This is a robot's top plate, and a turning thrower stands on it. Datum: the thrower's centre, x forward, y left, in mm.

Its bearing has a 150 bore and six M4 threads on radius 94, the first at 30 degrees. Balls of up to 131 mm rise through it. The motor that turns it hangs below at x -122, with M4 threads on a 16 square and an 8 shaft. Their gears need that distance kept without adjustment. A 7 mm screw head, circling at radius 80, must be stopped 92 degrees each side of straight back. Feed wheels 20 wide poke up as far as x 102.

Supports with M4 threads: (-145, ±148) and (220, ±145). Tabs 16 long: 3 thick at x -117 and 233, y ±154.5; 4 thick, lying crosswise, at x -87, y ±33. A 13 mm cable sleeve rises at (-138, -90). A door hangs on the rear edge, x -153. Side load 200 N. One a year.

One flat sheet can locate bearing and motor together, so the gear distance is cut in. Clearance holes alone would let both shift, so their ten screws are countersunk and centre themselves: the bearing's from below, the motor's from above.

I choose 4 mm acetal, laser cut and then countersunk. The side load goes mainly into the crosswise tabs: 200 N on two faces of 4 x 4 mm is 6 MPa.

The 150 mm bore widens to radius 84.5 at the back, and the ends of that recess are the turret's stops. It leaves 5 mm of sheet to the heads of the bearing's screws. A notch 28 mm wide runs forward to x 104 for the feed wheels. Tab slots have 0.4 mm of play so the deck drops on.

The sheet is 416 x 336 mm, its rear edge meeting the door. A 20 mm hole passes the sleeve, and two small holes and a slot at the rear take the door's ties and strap.

The model, in CadQuery:

```python
"""Deck, its underside on z = 0. The thrower's centre is at x -43 here, so each x is the brief's less 43."""

import math
import cadquery as cq

SIDES = (1, -1)  # left, right


def polar(centre, radius, angle):
    return centre[0] + radius * math.cos(math.radians(angle)), centre[1] + radius * math.sin(math.radians(angle))


M4_CLEAR = 4.5
SINK_D = 9  # countersink for ISO 10642 M4
PATTERN = 16  # goBILDA pattern: four M4 on a 16 mm square
REX_D = 8
WHEEL_X = 156
FRAME_Y = 156  # outer faces of the 3 mm tabs at the sides
PLATE_T = 4
CHANNEL = 48
SHEET_T = 3
DECK_T = 4
BODY_REAR = -196
DECK_FRONT = 220
DECK_Y = 168
WALL_Y = FRAME_Y - SHEET_T
WALL_TABS, TAB_L, TAB_PLAY = (-160, 190), 16, 0.4
POST_X = -188
POST_Y = 148
CORNER_X = 177
CORNER_Y = 145
TIE_HOLE = 3.5
TOP_TIE_Y = 162
TOP_TIE_X = -187
STRAP_Y = 16
STRAP_SLOT = (26, 3)
STRAP_SLOT_X = -189
SLEEVE_HOLE_D = 20
SLEEVE_AT = (-181, -90)
DECK_HOLE, DECK_HOLE_D, DECK_SLOT, DECK_SLOT_SIZE = (-115, -87), 12, (-170, 90), (30, 11)
DECK_SMALL_HOLES = [(-35, -102), (-183, -117), (-171, -148)]  # spare, like the hole and the slot in the line above
STAR_NOTCH = (61, 14)  # in the deck, under the turntable: how far forward, and to each side
PANEL_X = -WHEEL_X + CHANNEL / 2
PANEL_TAB_Y = 33
TURRET_X = -43
TURRET_SWING = 92
STOP_HEAD_D = 7
STOP_RECESS_R = 84.5
RACE_BORE = 150
RACE_OUTER_R = 94
RACE_INNER_R = 80
MODULE = 1
RING_TEETH = 170
PINION_TEETH = 74
PINION_X = TURRET_X - MODULE * (RING_TEETH + PINION_TEETH) / 2


def square(centre=(0, 0), pitch=PATTERN):
    return [(centre[0] + a * pitch / 2, centre[1] + b * pitch / 2) for a in SIDES for b in SIDES]


RACE_SCREWS = [polar((TURRET_X, 0), RACE_OUTER_R, a) for a in range(30, 360, 60)]


def sector(centre, inner, outer, start, end):
    """Part of a ring, between two angles."""
    middle = (start + end) / 2
    return (
        cq.Workplane("XY")
        .moveTo(*polar(centre, inner, start))
        .threePointArc(polar(centre, inner, middle), polar(centre, inner, end))
        .lineTo(*polar(centre, outer, end))
        .threePointArc(polar(centre, outer, middle), polar(centre, outer, start))
        .close()
        .extrude(DECK_T)
    )


def box_shape(x0, x1, y0, y1, radius):
    return (
        cq.Workplane("XY")
        .moveTo((x0 + x1) / 2, (y0 + y1) / 2)
        .rect(x1 - x0, y1 - y0)
        .extrude(DECK_T)
        .edges("|Z")
        .fillet(radius)
    )


DECK_SCREWS = [(x, s * y) for x, y in ((POST_X, POST_Y), (CORNER_X, CORNER_Y)) for s in SIDES]


def make_deck():
    reach = TURRET_SWING + math.degrees(math.asin(STOP_HEAD_D / 2 / RACE_INNER_R))
    deck = (
        box_shape(BODY_REAR, DECK_FRONT, -DECK_Y, DECK_Y, 2)
        .cut(cq.Workplane("XY").center(TURRET_X, 0).circle(RACE_BORE / 2).extrude(DECK_T))
        .cut(sector((TURRET_X, 0), RACE_BORE / 4, STOP_RECESS_R, 180 - reach, 180 + reach))
        .cut(box_shape(TURRET_X, STAR_NOTCH[0], -STAR_NOTCH[1], STAR_NOTCH[1], 2))
    )
    deck = (
        deck.faces(">Z")
        .workplane(origin=(0, 0, 0))
        .pushPoints([(PINION_X, 0)])
        .hole(REX_D + 2)
        .pushPoints([(PANEL_X + PLATE_T / 2, s * PANEL_TAB_Y) for s in SIDES])
        .rect(PLATE_T + TAB_PLAY, TAB_L + TAB_PLAY)
        .cutThruAll()
        .pushPoints(DECK_SCREWS)
        .hole(M4_CLEAR)
        .pushPoints([(TOP_TIE_X, s * TOP_TIE_Y) for s in SIDES] + DECK_SMALL_HOLES)
        .hole(TIE_HOLE)
        .pushPoints([SLEEVE_AT])
        .hole(SLEEVE_HOLE_D)
        .pushPoints([DECK_HOLE])
        .hole(DECK_HOLE_D)
        .pushPoints([DECK_SLOT])
        .slot2D(*DECK_SLOT_SIZE, angle=90)
        .cutThruAll()
        .pushPoints([(STRAP_SLOT_X, STRAP_Y)])
        .slot2D(*STRAP_SLOT, angle=90)
        .cutThruAll()
        .pushPoints([(x, s * (WALL_Y + SHEET_T / 2)) for x in WALL_TABS for s in SIDES])
        .rect(TAB_L + TAB_PLAY, SHEET_T + TAB_PLAY)
        .cutThruAll()
        .pushPoints(square((PINION_X, 0)))
        .cskHole(M4_CLEAR, SINK_D, 90)
    )
    # the race's screws are sunk from the underside
    underside = cq.Plane(origin=(0, 0, 0), xDir=(1, 0, 0), normal=(0, 0, -1))
    return (
        deck.copyWorkplane(cq.Workplane(underside))
        .pushPoints([(x, -y) for x, y in RACE_SCREWS])
        .cskHole(M4_CLEAR, SINK_D, 90)
    )


result = make_deck()
```
